Forty hubs a year join gear motor, bearing and drive wheel on an indoor robot. Distances run outward from the gearbox's face: the shaft is 8 mm across and ends at 24, with a flat, 7 mm across, from 9 onward; the 6805 bearing, 25 mm bore, lies from 6.5 to 13.5, its inner ring 28.8 mm across; a fixed cap with a 33.5 mm hole lies from 13.5 to 15, and its screw heads leave a circle of 39.4 mm free; the wheel's web, 4 mm thick, starts at 22.5, with a 14.1 mm hole and four M3 clearance holes on a 32 mm circle. The hub passes on about 82 N of wheel load and up to 3.5 N m in both directions, without rattle when the drive reverses.

The torque sets the bore. At the shaft's 4 mm radius 3.5 N m is 875 N, so I broach a D-bore and leave an M4 set screw on the flat only the job of taking up play. The flat begins 2.5 mm inside the hub, so the first 4 mm of bore stay round.

Outside, four steps are turned from aluminium bar. A 25.015 mm journal presses into the inner ring. A 28 mm neck backs that ring and runs free through the cap. A 38 mm flange carries the wheel, and passes inside the cap's screw heads with 0.7 mm to spare. A 14 mm pilot centres the web. The flange is 7 mm thick, enough for the set screw across it and the M3 threads through it. The hub is 20 mm long overall.

The model, in FreeCAD:

```python
"""Wheel hub. z = 0 is its inner end, 6.5 mm out from the gearbox's face, and z points outward."""

import math
import FreeCAD as App
import Part
from FreeCAD import Vector

LEAD_IN = 0.5  # chamfer on bores and spigots
WEB_T = 4
SHAFT_D = 8
SHAFT_FLAT = 7
BEARING_BORE = 25
BEARING_W = 7
JOURNAL_D, HUB_BORE = BEARING_BORE + 0.015, SHAFT_D + 0.03  # m5 for the inner ring
HUB_FLAT, HUB_ROUND_L = SHAFT_FLAT - SHAFT_D / 2 + 0.025, 4  # a D-bore carries the torque, and the set screw takes up its play
HUB_NECK_D, HUB_NECK_L, HUB_FLANGE_D, HUB_FLANGE_L, HUB_PILOT_D, WHEEL_PCD = 28, 2, 38, 7, 14, 32
HUB_FACE = BEARING_W + HUB_NECK_L + HUB_FLANGE_L
HUB_L = HUB_FACE + WEB_T
SET_SCREW_AT = HUB_FACE - HUB_FLANGE_L / 2


def circle_of(pcd, count=4, start=45):
    return [(pcd / 2 * math.cos(math.radians(start + 360 * k / count)), pcd / 2 * math.sin(math.radians(start + 360 * k / count))) for k in range(count)]


def rims(part, *where):
    """The round edges about z, each given by (diameter, height)."""
    return [e for e in part.Edges if isinstance(e.Curve, Part.Circle) for d, z in where if abs(2 * e.Curve.Radius - d) < 0.005 and (e.Curve.Center - Vector(0, 0, z)).Length < 0.005]


steps = [
    Part.makeCylinder(d / 2, length, Vector(0, 0, z))
    for d, z, length in ((JOURNAL_D, 0, BEARING_W), (HUB_NECK_D, BEARING_W, HUB_NECK_L), (HUB_FLANGE_D, HUB_FACE - HUB_FLANGE_L, HUB_FLANGE_L), (HUB_PILOT_D, HUB_FACE, WEB_T))
]
hub = steps[0].multiFuse(steps[1:]).removeSplitter()

# round for HUB_ROUND_L from the inner end, D-shaped beyond it
bore = Part.makeCylinder(HUB_BORE / 2, HUB_L)
flat = Part.makeBox(HUB_BORE, 2 * HUB_BORE, HUB_L, Vector(HUB_FLAT, -HUB_BORE, HUB_ROUND_L))
hub = hub.cut(bore.cut(flat))

hub = hub.makeChamfer(LEAD_IN, rims(hub, (JOURNAL_D, 0), (HUB_BORE, 0), (HUB_PILOT_D, HUB_L)))

for x, y in circle_of(WHEEL_PCD):
    hub = hub.cut(Part.makeCylinder(3 / 2, HUB_L, Vector(x, y, 0)))
hub = hub.cut(Part.makeCylinder(4 / 2, HUB_FLANGE_D / 2 + 1, Vector(0, 0, SET_SCREW_AT), Vector(1, 0, 0)))

result = hub
Part.show(result)
```
